This part holds the electric screwdriver of an assembly robot, and guides the two rods on which the nose below it floats.

Datum: the driver's axis, at the lower end of its seat; x right as one looks forward, y forward, z up.
- Driver: steel seat 28 mm in diameter, 14 mm long, with a larger ring above. It must come out for service. It brings 2 N m and 50 N upward.
- Nose rods: two, 6 mm, at x ±31, y 0, in flanged bushes 8 mm outside and 8 long, put in from above.
- Spring rod: 6 mm, standing up at x 31, y -14, with an M3 thread 7 deep in its foot.
- Carrier behind: its face is at y -20. Two M4 screws reach 9 mm forward from it at x ±16, z 7.
- Feed hose: 8 mm thick, leaning forward at 30 degrees from vertical. With the nose right up, its axis crosses z 0 at y 30.

20 a year.

Driver, rods and spring all meet in one block, so their spacing should come from one set-up. I mill it from 6061 plate, bore and ream the seats together, and cut the slit last, so that the bores are still round when they are measured.

The driver's seat is 14 mm long, and I use all of it as thickness. A 3 mm slit runs forward from the 28.04 mm bore through a lug 20 mm wide, and an M3 screw closes it 22 mm ahead of the axis. With only 1,000 N of squeeze and a friction of 0.15, it holds 2 x 0.15 x 1,000 x 0.014 = 4.2 N m against 2.

The lug ends at y 27. A square lower edge there would foul the hose with the nose up, so I bevel it by 4 mm.

The spring rod sits 10 mm deep in a 6 mm bore. The 4 mm left under it has a 3.4 mm hole for a screw from below.

The model, in CadQuery:

```python
"""Driver clamp. The brief's x, y and z are y, z - 108 and x here, so RIGHT points up and DOWN to the rear."""

import cadquery as cq


def pm(half, middle=0):
    return (middle - half, middle + half)


PITCH = {3: 0.5, 4: 0.7, 5: 0.8, 6: 1, 8: 1.25, 10: 1, 12: 1.75, 12.5: 1.27, 16: 1.5, 22: 1.5, 32: 1.5}  # M10 is fine, 12.5 is PG7
CLEAR = {3: 3.4, 4: 4.5, 5: 5.5, 6: 6.6, 8: 9}
LEAD_IN = 0.5
RUNNING = 0.04
GUIDE_12_TOP = 13
Z_WING_TOP = 60
SLIDE_T = 8
BRACKET_W = 92
SLIDE_FACE, TOOL_Z = Z_WING_TOP + SLIDE_T, 108
DRIVER_CLAMP_X, DRIVER_NOSE, CLAMP_LUG, CLAMP_BOLT_Z, SLIT = (144, 158), 28, (20, 135), 130, 3
LUG_BEVEL = 4  # under the clamp's lug, where the feed hose passes with the nose right up
ROD_Y = pm(31)
ROD_D = 6
BUSH = (8, 8, 12, 1)
CARRIER_Z = SLIDE_FACE + GUIDE_12_TOP
CARRIER_T = 7
CARRIER_SCREWS = pm(16)
CUSHION_AT = (ROD_Y[1], 94)
CUSHION_SEAT = 10


def symmetric(half):
    return [*half, *((-a, b) for a, b in reversed(half))]


def span(pair):
    return pair[-1] - pair[0]


CARRIER_TOP = CARRIER_Z + CARRIER_T

t, lug = span(DRIVER_CLAMP_X), CLAMP_LUG[0] / 2
neck = (lug, TOOL_Z + 15)

clamp = (
    cq.Workplane("YZ")
    .polyline(symmetric([(BRACKET_W / 2, CARRIER_TOP), (BRACKET_W / 2, TOOL_Z + 6), neck, (lug, CLAMP_LUG[1])]))
    .close()
    .extrude(t)
    .edges("|X")
    .edges(">>Z[-2]")
    .fillet(4.5)
    .faces(">Z")
    .edges("<X")
    .chamfer(LUG_BEVEL)
)
slit = cq.Workplane("XY", origin=(0, 0, TOOL_Z)).box(t, SLIT, CLAMP_LUG[1] - TOOL_Z, centered=(False, True, False))
clamp = clamp.cut(slit)

# Bores that fit, with their lead-in
nose = DRIVER_NOSE + RUNNING
top = cq.Workplane("YZ", origin=(t, 0, 0))
clamp = clamp.copyWorkplane(top).pushPoints([(0, TOOL_Z)]).cskHole(nose, nose + 2 * LEAD_IN, 90)
clamp = clamp.copyWorkplane(top).pushPoints([(y, TOOL_Z) for y in ROD_Y]).cskHole(BUSH[0], BUSH[0] + 2 * LEAD_IN, 90)
clamp = clamp.copyWorkplane(top).pushPoints([CUSHION_AT]).cboreHole(CLEAR[3], ROD_D, CUSHION_SEAT)

# Blind threads, with the core hole that runs on under them
rear = cq.Workplane(cq.Plane(origin=(t / 2, 0, CARRIER_TOP), xDir=(1, 0, 0), normal=(0, 0, -1)))
clamp = (
    clamp.copyWorkplane(rear)
    .pushPoints([(0, y) for y in CARRIER_SCREWS])
    .cboreHole(round(4 - PITCH[4], 1), 4, 10.5, 10.5 + 2.5 * PITCH[4])
)

# Clamp bolt: clearance in one half of the lug, core hole in the other
clamp = clamp.copyWorkplane(cq.Workplane("ZX", origin=(t / 2, lug, CLAMP_BOLT_Z))).hole(CLEAR[3], lug)
clamp = clamp.copyWorkplane(cq.Workplane("XZ", origin=(t / 2, -lug, CLAMP_BOLT_Z))).hole(3, lug)

result = clamp
```
